A quadcopter's control receiver has two film aerials that work badly between its metal body plates. Each is to lie flat and level on one of the rear arms instead.

- The arm is a carbon tube, 25 mm in diameter, that may not be drilled or glued.
- The aerial is 21 x 34 x 0.8 mm, sticks on, and weighs 2 g with its lead.
- Propeller blades pass more than 45 mm above the tube's axis.
- Vibration reaches 107 Hz, so the holder may neither roll nor slide.
- Crews move it to a new arm with cable ties, 3.6 mm wide.
- One design for left and right.
- Full sun; 20,000 a year.

Two cable ties hold it, and on a round tube only their grip keeps it from rolling or sliding. The holder touches the tube on top and along one side with two ribs, cut to the 25 mm curve. A wall 36 mm long joins them, 0.3 mm clear of the tube, and reaches down to the height of the tube's axis. The ties pull the ribs onto the tube. At a tension of 20 N each they press with about 2 x 2 x 20 = 80 N, so at a friction of 0.2 the ribs hold 16 N along the tube and 16 N x 12.5 mm = 0.2 N m round it. Holder and film weigh about 11 g, 17 mm off the axis: even shaken at twenty times gravity they pull with only 2.2 N and 0.04 N m. A slack tie lets the holder roll, so crews must draw both tight and replace any that has loosened. They lie 29 mm apart, each directly over a rib, and pass through slots in the shelf so that they can't slip along.

The shelf is 3 mm thick with its top 16 mm above the axis, well below the blades. It tapers from 67 to 28 mm, which leaves room for the 21 mm film, and has two triangular windows.

For sun and 20,000 a year I mould it in black, stabilised PA6-GF30. The mould parts under the shelf and needs no slides. The part is symmetrical along the tube, so turning it end for end fits the other arm.

The part in FreeCAD (millimetres):

```python
"""Aerial holder."""

import FreeCAD as App
import Part
from FreeCAD import Vector
from math import cos, radians, sin, tan

DRAFT = 1
FLARE = 10
TUBE_D = 25
HOLDER_L = 67
HOLDER_TIP_L = 28
HOLDER_Y = (6, -30)
HOLDER_T = 3
HOLDER_Z = 16
SADDLE_L, SADDLE_Y, SADDLE_Z, SADDLE_WALL = 36, -15, 0, 2.4
SADDLE_LIP_Z = 11.5  # blunts the saddle's edge
HOLDER_WINDOW = ((20, -1), (25, -1), (20, -10))
TIE_PITCH = 29
TIE_W = 3.6
SIDES = (-1, 1)


def outline(corners, z):
    """A closed wire at height z, of (x, y, corner radius)."""
    points = [Vector(x, y, z) for x, y, r in corners]
    count = len(points)
    arcs = []
    for i, p in enumerate(points):
        r = corners[i][2]
        a = (points[i - 1] - p).normalize()
        b = (points[(i + 1) % count] - p).normalize()
        half = a.getAngle(b) / 2
        middle = (a + b).normalize()
        arcs.append((p + a * (r / tan(half)), p + middle * (r / sin(half) - r), p + b * (r / tan(half))))
    edges = []
    for i, arc in enumerate(arcs):
        edges.append(Part.Arc(*arc).toShape())
        edges.append(Part.LineSegment(arc[2], arcs[(i + 1) % count][0]).toShape())
    return Part.Wire(edges)


def mirrored(half):
    return [*half, *[(-c[0], *c[1:]) for c in reversed(half) if c[0]]]


def lean(height, angle=DRAFT):
    return height * tan(radians(angle))


def saddle_outline(z, inset):
    """The saddle's wall and its two ribs, drawn in by the draft at height z."""
    outer, inner = 1 - inset, 1 + inset  # radii of the outward and inward corners
    end = SADDLE_L / 2 - inset
    wall = inside - inset
    rib_out = (TIE_PITCH + SADDLE_WALL) / 2 - inset
    rib_in = (TIE_PITCH - SADDLE_WALL) / 2 + inset
    return outline(mirrored([
        (end, SADDLE_Y + inset, outer),
        (end, wall, outer),
        (rib_out, wall, inner),
        (rib_out, back - inset, 0.8 - inset),
        (rib_in, back - inset, 0.8 - inset),
        (rib_in, wall, inner),
    ]), z)


def trough(r, length, flare=FLARE):
    """A half-round seat along X with flared edges, open downward."""
    y, z = r * cos(radians(flare)), r * sin(radians(flare))
    foot = y + lean(r + z, flare)
    x = -length / 2
    arc = Part.Arc(Vector(x, -y, z), Vector(x, 0, r), Vector(x, y, z)).toShape()
    sides = Part.makePolygon([Vector(x, y, z), Vector(x, foot, -r), Vector(x, -foot, -r), Vector(x, -y, z)])
    return Part.Face(Part.Wire([arc, *sides.Edges])).extrude(Vector(length, 0, 0))


back, front = HOLDER_Y
under, inside = HOLDER_Z - HOLDER_T, SADDLE_Y + SADDLE_WALL

saddle = Part.makeLoft([saddle_outline(SADDLE_Z, lean(under - SADDLE_Z)), saddle_outline(under, 0)], True, True)
saddle = saddle.cut(trough(TUBE_D / 2, HOLDER_L))
saddle = saddle.cut(Part.makeBox(2 * SADDLE_L, back, SADDLE_LIP_Z - SADDLE_Z, Vector(-SADDLE_L, 0, SADDLE_Z)))

plate = Part.Face(outline(mirrored([(HOLDER_TIP_L / 2, front, 3), (HOLDER_L / 2, back, 1)]), under))
plate = plate.extrude(Vector(0, 0, HOLDER_T))
for side in SIDES:
    slot_w = TIE_W + 0.6
    slot = Part.makeBox(slot_w, 1.6, HOLDER_T, Vector(side * TIE_PITCH / 2 - slot_w / 2, SADDLE_Y - 1.6, under))
    window = Part.Face(outline([(side * x, y, 0.6) for x, y in HOLDER_WINDOW], under))
    plate = plate.cut(slot).cut(window.extrude(Vector(0, 0, HOLDER_T)))

result = plate.fuse(saddle).removeSplitter()
Part.show(result)
```
